- Job: turns on the end of a robot's forearm, about the forearm's length, and carries the tilting tool housing between two cheeks.
- Origin: where both axes cross; x to the tool, y left. In mm.
- Rear: reducer output Ø176, face x = −359; 12 M10 on Ø136, one dowel.
- Right: tilt reducer, seat y = −98, bore Ø160, 16 M8 on Ø178.
- Left: trunnion, seat y = 96, bore Ø76, 12 M6 on Ø100.
- Drive tube's bearing Ø80 × 16, from x = −256.
- Cross shafts at x = −190, both sides: Ø42 bearings from |y| = 48 and 92. Idler pin at x = −126, right.
- Gears up to Ø176 in oil on the right, a dry belt on the left, both at |y| = 114 to 132; round covers outside.
- Tilting housing: radius 96, swings ±125° onto two M6 buffers.
- Zero gauge (0, −134, −150), M12; zero pin in the neck, x = −348.
- Load: 4,500 N at x = 230.
- 500 a year.

Two cheeks, a neck and closed rooms for gears and belt make a shape that only a cored casting gives in one piece. I choose A356 in sand: it is light at the arm's end, and 500 a year suits patterns.

The neck's skin is 15 mm thick. There, 534 mm behind the load, the moment is 2.4 kNm. A ring of 101 mm radius with that wall sees about 6 MPa, so stiffness and casting set the wall, not strength.

Outside the rooms for gears and belt the skin is thinner: 10 mm at mid-height. Square rooms would leave only about 4 mm along their upper and lower edges. That is too little for sand, where a core can shift by 1 mm, and on the right it holds oil. So these outer edges have a bevel forward of x = −158, about 10 mm where the skin is thinnest, which leaves 6 mm and stays clear of gears and belt.

The throat has two flats that lean back at 35° and meet in a 25 mm radius. At 125° the tilting housing's side lies parallel to one of them, 5.6 mm away, which leaves room for a low buffer.

The cheeks end at y = ±148, deep enough to sink gears and belt under flat covers. The right cheek and the bevel room share one oil bath with two plugs. All bores are cut from behind and from both sides, so each line of bearings is bored in one direction.

CAD program (CadQuery, mm):

```python
"""Wrist fork."""

import math
import cadquery as cq

FOREARM = 1000
A5_LIMIT = 125
LEAD_IN = 0.5
PITCH = {5: 0.8, 6: 1, 8: 1.25, 10: 1.5, 12: 1.75, 14: 1.5}  # the 14 mm thread is a fine one
ARM_R = 120
FORK_REAR, FORK_R, CHEEK_R, CHEEK_Y, THROAT_Y, BOSS_Y = -364, 102, 112, 148, 103, 75
FORK_ROWS = [(-345, 99, 99, 2), (-320, 102, 101, 2), (-280, 120, 102, 2.5), (-235, 141, 102, 3.4), (-190, 144, 103, 4), (-90, 144, 105, 4), (0, 144, 105, 4)]
FORK_WALL = 15
DRUM_Y, A5_SEAT_Y = 80, 98  # the right cheek holds the reducer
PLUG_Y, PLUG_D, PLUG_T = 143, 60, 5  # a plug shuts the left cross shaft's bore, flush with the cheek
MODULE = 2
PINION_TEETH = 24
IDLER_TEETH = 40
WHEEL_TEETH = 86
GEAR_Y = 114
GEAR_WIDE = 18
IDLER_X = -MODULE * (WHEEL_TEETH + IDLER_TEETH) / 2
BEVEL_X = IDLER_X - MODULE * (IDLER_TEETH + PINION_TEETH) / 2
CROSS_BEARINGS_Y = (48, 92)
CHEEK_SEAT_Y = 96
TRUNNION_BOLT_R = 50
JOCKEY_ANGLE = 147


def facing(axis, x=0, y=0, z=0):
    """The plane through a point that looks along an axis such as "-Y"."""
    normal = [(axis[1] == a) * (1 if axis[0] == "+" else -1) for a in "XYZ"]
    x_dir = cq.Vector(0, 0, 1) if axis[1] == "X" else cq.Vector(1, 0, 0)
    return cq.Plane(cq.Vector(x, y, z), x_dir, cq.Vector(*normal))


def around(angle, x, z):
    """The plane at a height z over the X axis, turned about that axis."""
    return cq.Plane(cq.Location((0, 0, 0), (1, 0, 0), angle) * cq.Location((x, 0, z)))


def polar(r, angle):
    return (r * math.cos(math.radians(angle)), r * math.sin(math.radians(angle)))


def ring(r, count, start=0):
    return [polar(r, start + 360 * k / count) for k in range(count)]


def outline(points):
    """A sketch through corners (u, v) or (u, v, radius)."""
    area = sum(a[0] * b[1] - a[1] * b[0] for a, b in zip(points, [*points[1:], points[0]]))
    corners = [p[:2] for p in points[:: 1 if area > 0 else -1]]
    sketch = cq.Sketch().polygon([*corners, corners[0]])
    for u, v, radius in (p for p in points if len(p) == 3):
        sketch = sketch.vertices(cq.selectors.NearestToPointSelector((u, v, 0))).fillet(radius).reset()
    return sketch


def band(r0, r1, z0, z1):
    return [(r0, z0), (r1, z0), (r1, z1), (r0, z1)]


def spin(points, plane=cq.Plane.XY()):
    """Revolves a half section (r, z) about the plane's normal."""
    upright = cq.Plane(plane.origin, plane.xDir, plane.yDir * -1)
    return cq.Workplane(upright).placeSketch(outline(points)).revolve(360, (0, 0, 0), (0, 1, 0))


def prism(points, plane, z0, z1):
    """Extrudes an outline between two heights over a plane."""
    return cq.Workplane(plane).workplane(offset=z0).placeSketch(outline(points)).extrude(z1 - z0)


def drilled(face, spots, d, depth, kind="drill"):
    """Like holes that go into a face. kind: drill, tap, tap through, ream, or spot (flat bottom)."""
    pilot, deep = d, depth
    if "tap" in kind:
        pilot = round(d - PITCH[d] + 0.01, 1)
        deep += 3 * PITCH[d] * (kind == "tap")
    elif kind == "ream":
        pilot -= 0.15 if d <= 13 else 0.25
    tip = deep + 0.3 * pilot * (kind != "spot")
    points = [(0, 0), (d / 2, 0), (d / 2, -depth), (pilot / 2, -depth), (pilot / 2, -deep)]
    hole = spin([*dict.fromkeys(points), (0, -tip)]).val()
    return cq.Workplane(face).pushPoints(spots).eachpoint(lambda loc: hole.moved(loc), True)


class Seat:
    """A machined round face and the bores (radius, depth) in it; groove: a circlip's (radius, depth, width)."""

    def __init__(self, face, r, bores=(), groove=(), lead=LEAD_IN):
        self.face = face
        self.r = r
        self.bores = bores
        self.groove = groove
        self.lead = lead


def machine(body, seat):
    points, top = [(0, 0)], 0
    for r, depth in seat.bores:
        points += [(r + seat.lead, 0), (r, -seat.lead), (r, -depth)] if seat.lead and not top else [(r, -top), (r, -depth)]
        top = depth
    if seat.bores:
        body = body.cut(spin([*points, (0, -top)], seat.face))
    if seat.groove:
        r, depth, wide = seat.groove
        body = body.cut(spin(band(0, r, -depth, wide - depth), seat.face))
    return body


def boss(seat, height, flare):
    """The cast boss under a seat."""
    return spin([(0, 0), (seat.r, 0), (seat.r + flare * height, -height), (0, -height)], seat.face)


def section(x, y, z, n):
    """The outline across x. n: 2 is an ellipse, 6 nearly square. Both halves lean in from the middle by the draft."""
    edges = []
    lean = math.tan(math.radians(1.5)) * z
    turns = [k * math.pi / 200 for k in range(201)]
    rise = [math.sin(t) ** (2 / n) if 0 < k < 200 else 0 for k, t in enumerate(turns)]
    across = [math.copysign(abs(math.cos(t)) ** (2 / n), math.cos(t)) for t in turns]
    for high in (z, -z):
        fine = [complex((y - lean * r) * a, high * r) for a, r in zip(across, rise)]
        run = [0]
        for a, b in zip(fine, fine[1:]):
            run.append(run[-1] + abs(b - a))
        points = [fine[0]]
        for k in range(1, 12):
            s = run[-1] * k / 12
            i = sum(r <= s for r in run) - 1
            points.append(fine[i] + (fine[i + 1] - fine[i]) * (s - run[i]) / (run[i + 1] - run[i]))
        points.append(fine[-1])
        ways = [cq.Vector(0, -lean, way * high).normalized() * (run[-1] / 12) for way in (1, -1)]
        edges.append(cq.Edge.makeSpline([cq.Vector(x, p.real, p.imag) for p in points], tangents=ways, parameters=list(range(13)), scale=False))
    return cq.Wire.assembleEdges(edges)


def evened(rows, count=22):
    """Rows at even steps, on curves that pass through the given ones and never overshoot them."""
    steps = [b[0] - a[0] for a, b in zip(rows, rows[1:])]
    rates = [[(v - u) / h for u, v in zip(a, b)] for a, b, h in zip(rows, rows[1:], steps)]
    slopes = [rates[0], *([2 * p * q / (p + q) if p * q > 0 else 0 for p, q in zip(a, b)] for a, b in zip(rates, rates[1:])), rates[-1]]
    for i in range(count):
        s, k = i * sum(steps) / (count - 1), 0
        while k < len(steps) - 1 and s > steps[k]:
            s, k = s - steps[k], k + 1
        t, h = s / steps[k], steps[k]
        weights = ((1 + 2 * t) * (1 - t) ** 2, t * t * (3 - 2 * t), t * (1 - t) ** 2 * h, t * t * (t - 1) * h)
        yield [sum(w * v for w, v in zip(weights, column)) for column in zip(rows[k], rows[k + 1], slopes[k], slopes[k + 1])]


def lofted(rows, wall=0):
    """A smooth solid through rows (x, half width, half height, n); with a wall, the room inside it."""
    inner = []
    for k, row in enumerate(rows):
        a, b = rows[max(k - 1, 0)], rows[min(k + 1, len(rows) - 1)]
        sides = [row[i] - wall * math.hypot(1, (b[i] - a[i]) / (b[0] - a[0])) for i in (1, 2)]
        inner.append((row[0], *sides, row[3]))
    return cq.Workplane(obj=cq.Solid.makeLoft([section(*row) for row in evened(inner)]))


CIRCLIPS = {42: 44.5, 80: 83.5}  # DIN 472: groove
EAR_T = 15
NOTCH_GAP = 19.5
NOTCH_PIN_D = 10
NOTCH_PIN_DEPTH = 28
GAUGE_REACH = 72

A4_OUT_R, A4_OUT_BOLTS, A4_PIN_AT = 88, ring(68, 12, 15), (68, 0)  # the dowel clocks the output
A5_R, A5_FLANGE_R, A5_CASE_BOLTS = 80, 98, ring(89, 16, 11.25)
A4_GAUGE_TURN = 292.5  # between two of the reducer's screws
SIDES = {"left": "+Y", "right": "-Y"}
TUBE_BEARING_X, THROAT_X = BEVEL_X - 50, -124
THROAT_FACES = [
    cq.Plane(cq.Location((0, 0, 0), (1, 0, 0), turn) * cq.Location((THROAT_X, 0, 0), (0, 1, 0), 180 - A5_LIMIT) * cq.Location((-75, 0, 0)))
    for turn in (0, 180)
]


def cheek(side, x=0, y=CHEEK_Y):
    return facing(SIDES[side], x, y if side == "left" else -y)


CROSS_BORES = ((28, 14), (21, CHEEK_Y - CROSS_BEARINGS_Y[0]), (18.5, CHEEK_Y - 42))
CROSS_GROOVE = (CIRCLIPS[42] / 2, CHEEK_Y - CROSS_BEARINGS_Y[1] - 12, 1.85)
A5_GAUGE = cq.Plane(cq.Vector(0, -134, -150), cq.Vector(0, 0, -1), cq.Vector(0, -1, 0))
OIL_WAYS = [(BEVEL_X + 15, -34), (BEVEL_X + 15, 34)]
FORK_SEATS = {
    "rear": Seat(facing("-X", FORK_REAR), FORK_R, ((A4_OUT_R, 5),)),
    "tube": Seat(facing("-X", TUBE_BEARING_X - 31), 0, ((40, 31), (38.8, 51)), (CIRCLIPS[80] / 2, 15, 2.65)),
    "left": Seat(cheek("left"), 88, ((71, CHEEK_Y - CHEEK_SEAT_Y), (38, CHEEK_Y - BOSS_Y + 1))),
    "right": Seat(cheek("right"), CHEEK_R - 2, ((A5_FLANGE_R + 1, CHEEK_Y - A5_SEAT_Y), (A5_R, CHEEK_Y - DRUM_Y + 1))),
    "left shaft": Seat(cheek("left", BEVEL_X), 0, ((PLUG_D / 2, CHEEK_Y - PLUG_Y + PLUG_T), *CROSS_BORES), CROSS_GROOVE, lead=0),
    "right shaft": Seat(cheek("right", BEVEL_X), 34, CROSS_BORES, CROSS_GROOVE),
    "pin": Seat(cheek("right", IDLER_X), 17),
    **{name: Seat(facing("-Y", -156, -CHEEK_Y, z), 13) for name, z in (("filler", 36), ("drain", -36))},
}
FORK_HOLES = {
    "rear": (facing("-X", FORK_REAR + 5), A4_OUT_BOLTS, 10, 23, "tap"),
    **{f"pocket {k}": (around(15 * k, FORK_REAR + 23, FORK_R), [(0, 0)], 10, 2) for k in range(1, 25)},  # round the neck
    "left cover": (cheek("left"), ring(79, 6, 30), 5, 9, "tap"),
    "right cover": (cheek("right"), ring(105, 20, 9), 5, 9, "tap"),
    "left flange": (cheek("left", y=CHEEK_SEAT_Y), ring(TRUNNION_BOLT_R, 12, JOCKEY_ANGLE), 6, CHEEK_SEAT_Y - BOSS_Y, "tap through"),
    "right flange": (cheek("right", y=A5_SEAT_Y), A5_CASE_BOLTS, 8, A5_SEAT_Y - DRUM_Y + 1, "tap through"),
    "dowel": (facing("-X", FORK_REAR + 5), [A4_PIN_AT], 10, 24 / 2 + 1, "ream"),
    "pin head": (FORK_SEATS["pin"].face, [(0, 0)], 18, 15, "ream"),
    "pin": (FORK_SEATS["pin"].face, [(0, 0)], 12, CHEEK_Y - GEAR_Y + 9, "spot"),
    **{f"buffer {k}": (face, [(0, 0)], 6, 10, "tap") for k, face in enumerate(THROAT_FACES, 1)},
    "cartridge": (A5_GAUGE, [(0, 0)], 12, EAR_T + 1, "tap through"),
    "notch": (around(-A4_GAUGE_TURN, 580 - FOREARM + GAUGE_REACH, ARM_R + 4 + EAR_T - NOTCH_GAP), [(0, 0)], NOTCH_PIN_D, NOTCH_PIN_DEPTH, "ream"),
    **{name: (FORK_SEATS[name].face, [(0, 0)], 14, 15, "tap through") for name in ("filler", "drain")},
}


def fork_outside():
    neck = [(0, 0), (FORK_R, 0), (FORK_R, -30), (FORK_R - 6, -50), (0, -50)]
    cheeks = [(0, -CHEEK_Y), (CHEEK_R - 2, -CHEEK_Y), (CHEEK_R, 2 - CHEEK_Y), (CHEEK_R, CHEEK_Y - 12, 18), (88, CHEEK_Y), (0, CHEEK_Y)]
    body = lofted(FORK_ROWS).union(spin(neck, FORK_SEATS["rear"].face)).union(spin(cheeks, facing("+Y")))
    for name in ("right shaft", "pin", "filler", "drain"):
        body = body.union(boss(FORK_SEATS[name], 12, 0.5))
    return body.union(prism([(-48, -30), (16, -16, 12), (16, 16, 12), (-48, 30)], A5_GAUGE, -EAR_T, 0))


def fork_throat():
    slope = math.tan(math.radians(A5_LIMIT - 90))
    wedge = [(THROAT_X - 140 * slope, -140), (140, -140), (140, 140), (THROAT_X - 140 * slope, 140), (THROAT_X, 0, 25)]
    return (
        prism(wedge, cq.Plane.XZ(), -THROAT_Y, THROAT_Y)
        .cut(spin([(0, 0), (106, 0, 3), (107, 30), (0, 30)], cheek("left", y=BOSS_Y)))
        .cut(spin([(0, 0), (100, 0, 3), (106, 6, 3), (107, 30), (0, 30)], cheek("right", y=DRUM_Y)))
        .cut(spin([(0, 0), (14, 0, 3), (15, 10), (0, 10)], cheek("right", IDLER_X, THROAT_Y - 6)))
    )


def fork_gear_rooms():
    pocket = [(FORK_REAR + 42, 120), (-232, 120), (-186, 58, 8), (-236, 40, 8)]
    pocket += [(x, -z, *r) for x, z, *r in pocket[::-1]]
    rooms = (
        lofted(FORK_ROWS, FORK_WALL)
        .intersect(prism(pocket, cq.Plane.XZ(), -CHEEK_Y, CHEEK_Y))
        .cut(spin(band(0, 52, -90, 0), FORK_SEATS["tube"].face))
    )
    train = [(-20, -66), (-20, 66), (BEVEL_X + 49, 58, 50), (BEVEL_X - 32, 24, 20), (BEVEL_X - 32, -24, 20), (BEVEL_X + 49, -58, 50)]
    for side in SIDES:
        rooms = rooms.union(prism(train, cheek(side, y=GEAR_Y), -2, GEAR_WIDE + 2))
    for y, z in ((-1, -1), (-1, 1), (1, -1), (1, 1)):  # bevels along these rooms' outer edges keep 6 mm of skin
        rooms = rooms.cut(prism([(136 * y, 49 * z), (136 * y, 80 * z), (105 * y, 80 * z)], cq.Plane.YZ(), -170, 0))
    rooms = rooms.union(spin([(0, -45.5), (44, -45.5, 4), (44, 45.5, 4), (0, 45.5)], facing("+Y", BEVEL_X)))
    for x, z in OIL_WAYS:
        rooms = rooms.union(spin(band(0, 9, -GEAR_Y, -30), facing("+Y", x, 0, z)))
    tunnel = [(0, 0), (57, 0), (57, -60), (34, -60), (34, -132), (43, -132), (43, FORK_REAR - BEVEL_X), (0, FORK_REAR - BEVEL_X)]
    return rooms.union(spin(tunnel, FORK_SEATS["rear"].face))


fork = fork_outside().cut(fork_throat())
for room in fork_gear_rooms().solids().vals():
    fork = fork.cut(cq.Workplane(obj=room))
for seat in FORK_SEATS.values():
    fork = machine(fork, seat)
for holes in FORK_HOLES.values():
    fork = fork.cut(drilled(*holes))

result = fork
```
